Of the two halves of a pocketknife's folding scissors, this one swings out of the handle and carries the other. From its pivot, a 3.94 mm post, with x along the tool and y toward its spine, a spring bears at 4.15 mm, may be lifted 0.85 mm and offers a stop 6 mm ahead of the axis, with the tool 13.5° below the handle's line; the other half turns at (43, 4.5) on a rivet with a 1.94 mm tenon, must be limited to 22° and cuts from 5 to 25 mm beyond that joint with a blade ground to lean 0.18 mm toward this half at its tip, and a return spring of 0.7 mm wire hooks in at (32.3, 5.5). The thumb presses the other half with 30 N about 25 mm behind the joint, this half has 1 mm of thickness, folded it must end within 75 mm of the pivot and offer a hold for a thumbnail, and 100,000 a year are made for wet use.

A thin half that keeps an edge wants hardened stainless: 420 at 50 HRC, blanked, its faces and edge ground, 1 mm thick.

The tang has a flat, a 5 mm heel and a step for the spring. The thumb's push presses the step onto its stop. The blade ends 68 mm out, with a 20 mm edge ground to 50°, blunt enough to last in thin steel.

Behind the joint a band 3 mm wide stands 0.03 mm proud. The other half's tail rides on it, which keeps its leaning blade from tipping away from this one. In the band a 2 mm peg is pushed up 0.6 mm out of the sheet, leaving a pocket on the far side. It limits the other half's swing and needs no extra piece.

A tab on the spine, rising to about y = 13.5, carries the nail nick, so it can be reached when the scissors are folded. The return spring's hook has a 1.6 mm hole.

The part in FreeCAD (millimetres):

```python
"""Scissor carrier. The half on the front post, with a tab for the thumbnail, and the ride and peg that bear and stop the other half."""

from math import acos, cos, degrees, radians, sin, tan
import FreeCAD as App
import Part
from FreeCAD import Vector

POST_HOLE = 4
TENON_HOLE = 2
SHEAR_T = 1
RIDE = 0.03  # the band behind the scissors' joint on which the halves bear
SEAT, HEEL, STOP, SPINE = 4.15, 5, 6, 7.5
OPEN = -13.5
FOLDED = 180
NICK_SLOPE, NICK_WIDTH = 11, 2.5
SHEAR_NICK = (34.6, 11.6, 0.15, 10, 1)
RUN_OUT = 0.5
SHEAR_JOINT = (43, 4.5)
SHEAR_EDGE = [(5, -0.5), (25, -0.2)]
SHEAR_ANGLE = 50
PEG_REACH, PEG_D, PEG_H, RIDE_W = 6, 2, 0.6, 3
COIL_AT = (18.5, 1.9)
COIL_R = 2
COIL_WIRE = 0.7
COIL_LEG = 13
COIL_SPREAD = 8
HOOK_R = 1.4
HOOK_HOLE = 1.6


def turned(angle, *corners, about=(0, 0)):
    """Corners (x, y, radius) turned about a point."""
    c, s, (x0, y0) = cos(radians(angle)), sin(radians(angle)), about
    return [(x0 + (x - x0) * c - (y - y0) * s, y0 + (x - x0) * s + (y - y0) * c, *r) for x, y, *r in corners]


def rounded(*corners):
    """A line through corners (x, y), each rounded by its radius if it has one."""
    line, last = [], Vector(*corners[0][:2])
    for before, (x, y, *r), after in zip(corners, corners[1:], corners[2:]):
        corner = Vector(x, y, 0)
        if not r:
            line.append(Part.LineSegment(last, corner))
            last = corner
            continue
        radius = r[0]
        back = (Vector(*before[:2]) - corner).normalize()
        ahead = (Vector(*after[:2]) - corner).normalize()
        half_angle = back.getAngle(ahead) / 2
        reach = radius / tan(half_angle)
        start, end = corner + back * reach, corner + ahead * reach
        middle = corner + (back + ahead).normalize() * (radius / sin(half_angle) - radius)
        line += [Part.LineSegment(last, start), Part.Arc(start, middle, end)]
        last = end
    line.append(Part.LineSegment(last, Vector(*corners[-1][:2])))
    return line


def nick(along, wall, floor, radius, side):
    """The crescent that a thumbnail hooks into."""
    run = Vector(0, -cos(radians(NICK_SLOPE)), side * sin(radians(NICK_SLOPE)))
    centre = Vector(along, wall, side * floor) + Vector(0, abs(run.z), -side * run.y) * radius
    return Part.makeCylinder(radius, NICK_WIDTH, centre, run)


def bevel(start, end, z, angle):
    """What is ground off an edge: the metal lies to its left and rises from z; a negative angle is the underside."""
    way, slope = Vector(*end) - Vector(*start), tan(radians(angle))
    length = way.Length
    way.normalize()
    left = Vector(-way.y, way.x, 0)
    rise = 4 if angle > 0 else -4
    origin = Vector(*start, z) - way * RUN_OUT
    corners = [(-0.2, -0.2 * slope), (rise / slope, rise), (-0.2, rise)]
    points = [origin + left * x + Vector(0, 0, y) for x, y in corners]
    profile = Part.Face(Part.makePolygon(points + points[:1]))
    return profile.extrude(way * (length + 2 * RUN_OUT))


def end_tool(spine, *body, folded=FOLDED, heel=HEEL):
    """Outline along +x, spine toward +y: the heel, the step that butts on the spring's nose, then the body round to the kick."""
    snap = degrees(acos(SEAT / heel))
    heel_open, = turned(90 + snap - OPEN, (heel, 0))
    heel_shut, = turned(90 - snap - folded, (heel, 0))
    step = turned(-OPEN, (STOP, SEAT - 0.6, 0.5), (STOP, (spine + STOP * sin(radians(OPEN))) / cos(radians(OPEN)), 0.3))
    arc = Part.Arc(Vector(*heel_shut), Vector(-heel, 0, 0), Vector(*heel_open))
    line = rounded(heel_open, *step, *body, heel_shut)
    return Part.Face(Part.Wire([curve.toShape() for curve in [arc, *line]]))


KICK = [(13.5, -SEAT, 1), (11.5, -SEAT, 3), (7, -3.2, 5)]  # rests on the spring when folded
PEG = (SHEAR_JOINT[0] - PEG_REACH, SHEAR_JOINT[1])
HOOK_REACH, HOOK_SIDE = COIL_AT[0] + COIL_LEG + HOOK_R - 0.2, (HOOK_HOLE - COIL_WIRE) / 2 - 0.05
CARRIER_HOOK, = turned(COIL_SPREAD, (HOOK_REACH, COIL_AT[1] + COIL_R - HOOK_SIDE), about=COIL_AT)
CARRIER_EDGE = [(SHEAR_JOINT[0] + x, SHEAR_JOINT[1] - y) for x, y in SHEAR_EDGE[::-1]]
CARRIER_BEVEL = (*CARRIER_EDGE, SHEAR_T / 2, -SHEAR_ANGLE)


def carrier_outline():
    tab = [(27.5, 8.6, 8), (34.8, 15, 4), (40, 9.8, 5), (45, 8.6, 3)]
    blade = [CARRIER_EDGE[1], CARRIER_EDGE[0], (66, 2.8, 4), (52, 0.4, 40), (40, 0.4, 5)]
    shank = [(34.5, 1.7, 6), (22, 4.7, 10), (14, 4.7, 2), (13.5, -SEAT, 0.8), *KICK[1:]]
    return end_tool(SPINE, *tab, *blade, *shank)


def peg(z):
    return Part.makeCylinder(PEG_D / 2, PEG_H, Vector(*PEG, z))


outline = carrier_outline()
plate = outline.translated(Vector(0, 0, -SHEAR_T / 2)).extrude(Vector(0, 0, SHEAR_T))
for at, diameter in [((0, 0), POST_HOLE), (SHEAR_JOINT, TENON_HOLE), (CARRIER_HOOK, HOOK_HOLE)]:
    plate = plate.cut(Part.makeCylinder(diameter / 2, 2 * SHEAR_T, Vector(*at, -SHEAR_T)))

ride = outline.extrude(Vector(0, 0, SHEAR_T / 2 + RIDE)).common(
    Part.makeBox(RIDE_W, 30, 4, Vector(PEG[0] - RIDE_W / 2, PEG[1] - 15, -2))
)
half = (
    plate.fuse(ride)
    .removeSplitter()
    .fuse(peg(SHEAR_T / 2 + RIDE))
    .cut(peg(-SHEAR_T / 2 - RIDE))
    .cut(bevel(*CARRIER_BEVEL))
    .cut(nick(*SHEAR_NICK))
    .removeSplitter()
)

result = half
Part.show(result)
```
